This fixed ring carries the turntable bearing of a desktop robot, under 2.3 N m of tipping, in dry rooms. From the turning axis on the deck (x forward, y left, z up), M3 screws rise at (±27, ±27) and 3 mm dowels at (21.3, ±31); the bearing, 40 x 52 x 7, ends at z 17 under a 2 mm retaining plate with six M2 screws on a 59 mm circle, and a 72 mm hub turns above z 17.4. Inside run a 47 mm gear wheel and, at (27.5, 0), a 10 mm pinion up to z 8 that slides 0.5 mm each way; a sensor board with screw heads 2.6 mm high reaches (17, 33.5), and finger-operated 6 mm buttons stand at x −46, y ±15 and ±33. Make 1,000 a year.

The bearing seat decides the process: it must be round and square to the ring's foot, so the ring is turned from 6061-T6, then drilled and milled.

The seat is 7 mm deep and only 0.02 mm under the bearing's 52 mm. A heavier press would squeeze a thin-section race and make it turn stiffly. Below it the bore narrows to 48.6 mm. That leaves a 1.7 mm ledge under the outer race and 0.8 mm round the gear wheel.

The outside is 87 mm, which leaves about 3.8 mm of metal beyond the M3 threads. A flat at x −37 keeps nearly 6 mm free in front of the buttons for a fingertip.

A pocket 12 mm wide lets the pinion in and gives it 1 mm above its end. Another, 3 mm high, clears the sensor board and its screw heads. The dowel holes are blind and slightly tight, so the pins stay in the ring.

The part in build123d (millimetres):

```python
"""Lower ring."""

from math import acos, atan2, cos, hypot, pi, radians, sin, tan
from build123d import *

EDGE, LEAD_IN = 0.4, 0.3
PITCH = {1.6: 0.35, 2: 0.4, 2.5: 0.45, 3: 0.5, 4: 0.7}
LIGHT_PRESS = 0.02
UP = (0, 0, 1)
DOWN = (0, 0, -1)
RING_D, RING_H, RING_FLAT = 87, 17, 37
RING_SCREWS = [(x, y) for x in (-27, 27) for y in (-27, 27)]
RING_DOWELS = [(21.3, -31), (21.3, 31)]
SLEW_OD = 52
SLEW_W = 7
SLEW_LAND = 1.7
SLEW_Z = RING_H - SLEW_W
RETAINER_PCD = 59
MODULE = 0.5
PINION_TEETH = 18
WHEEL_TEETH = 92
CENTRES = MODULE * (PINION_TEETH + WHEEL_TEETH) / 2


def turned(point, angle):
    a = radians(angle)
    return point[0] * cos(a) - point[1] * sin(a), point[0] * sin(a) + point[1] * cos(a)


def polar(diameter, count, start=0):
    return [turned((diameter / 2, 0), start + 360 * k / count) for k in range(count)]


def outline(corners):
    """A sketch through corners (x, y) or (x, y, fillet radius), anticlockwise."""
    with BuildSketch() as sketch:
        Polygon(*[c[:2] for c in corners], align=None)
        for x, y, radius in (c for c in corners if len(c) == 3):
            fillet(sketch.vertices().sort_by_distance((x, y, 0))[0], radius)
    return sketch.sketch


def strung(circles):
    """A sketch whose edge runs anticlockwise from circle (x, y, r) to circle on tangents; r < 0 is hollow, r = 0 a corner."""
    pairs = list(zip(circles, circles[1:] + circles[:1]))
    normals = [atan2(b[1] - a[1], b[0] - a[0]) - acos((a[2] - b[2]) / hypot(b[0] - a[0], b[1] - a[1])) for a, b in pairs]
    on = lambda c, angle: (c[0] + c[2] * cos(angle), c[1] + c[2] * sin(angle))
    with BuildSketch() as sketch:
        with BuildLine():
            for (a, b), before, after in zip(pairs, normals[-1:] + normals, normals):
                sweep = (after - before) % (2 * pi) - (2 * pi if a[2] < 0 else 0)
                if a[2]:
                    ThreePointArc(on(a, before), on(a, before + sweep / 2), on(a, after))
                Line(on(a, after), on(b, after))
        make_face()
    return sketch.sketch


def oblong(x0, x1, y0, y1, radius=0):
    return outline([(x, y, radius) if radius else (x, y) for x, y in ((x0, y0), (x1, y0), (x1, y1), (x0, y1))])


def rise(sketch, z0, z1, mode=Mode.ADD):
    """Extrudes a plan (x, y) from z0 to z1."""
    extrude(Plane.XY.offset(z0) * sketch, z1 - z0, dir=UP, mode=mode)


def spin(profile):
    """Revolves a half section (r, z) about Z."""
    revolve(Plane.XZ * outline(profile), Axis.Z)


def at_z(spots, z):
    return [(x, y, z) for x, y in spots]


def hole(spots, way, d, depth, end="through", kind="drill", mouth=0, counterbore=None):
    """Holes from spots along way. end: through, point (the drill's) or flat. kind: drill, fit (H7) or tap (d is the thread, depth its length)."""
    mouth = mouth or (d + 2 * LEAD_IN if kind == "fit" else 0)
    section = [(0, 0), (mouth / 2, 0), (d / 2, (mouth - d) / 2)] if mouth else [(0, 0), (d / 2, 0)]
    if counterbore:
        section = [(0, 0), (counterbore[0] / 2, 0), (counterbore[0] / 2, counterbore[1]), (d / 2, counterbore[1])]
    section.append((d / 2, depth))
    if end == "point":
        core, run_out = {"drill": (d, 0), "fit": (d - 0.2, 0.6), "tap": (d - PITCH.get(d, 0), 2 * PITCH.get(d, 0))}[kind]
        section += [(core / 2, depth), (core / 2, depth + run_out)] if run_out else []
        section.append((0, depth + run_out + core / 2 / tan(radians(70))))
    else:
        section.append((0, depth))
    cutter = Solid.revolve(Face(Wire.make_polygon([(r, 0, z) for r, z in section])), 360, Axis.Z)
    add([Plane(spot, z_dir=way) * cutter for spot in spots], mode=Mode.SUBTRACT)


def tapped(spots, way, size, depth, end="point"):
    hole(spots, way, size, depth, end, "tap")


def reamed(spots, way, d, depth, end="through"):
    hole(spots, way, d, depth, end, "fit")


def ring_section(bore, outside, z0, z1, chamfer_size=LEAD_IN):
    a, b, c = bore / 2, outside / 2, chamfer_size
    return [(a + c, z0), (b - c, z0), (b, z0 + c), (b, z1 - c), (b - c, z1), (a + c, z1), (a, z1 - c), (a, z0 + c)]


RING_BORE = SLEW_OD - 2 * SLEW_LAND
SEAT_R = (SLEW_OD - LIGHT_PRESS) / 2
RING_SECTION = [(RING_BORE / 2, 0), *ring_section(0, RING_D, 0, RING_H, EDGE)[1:5], (SEAT_R + EDGE, RING_H), (SEAT_R, RING_H - EDGE), (SEAT_R, SLEW_Z), (RING_BORE / 2, SLEW_Z)]
PINION_R = MODULE * (PINION_TEETH + 2) / 2

with BuildPart() as ring:
    spin(RING_SECTION)
    rise(oblong(-RING_D, -RING_FLAT, -RING_D, RING_D), 0, RING_H, Mode.SUBTRACT)
    rise(strung([(CENTRES - 8, 0, PINION_R + 1), (CENTRES, 0, PINION_R + 1)]), 0, SLEW_Z - 1, Mode.SUBTRACT)  # room for the pinion
    rise(oblong(6, 18, 10, 34.6, 3.1), 0, 3, Mode.SUBTRACT)  # room for the encoder board
    tapped(at_z(RING_SCREWS, 0), UP, 3, 7)
    reamed(at_z(RING_DOWELS, 0), UP, 3 - LIGHT_PRESS, 3.5, "point")
    tapped(at_z(polar(RETAINER_PCD, 6, 30), RING_H), DOWN, 2, 5)

result = ring.part
```
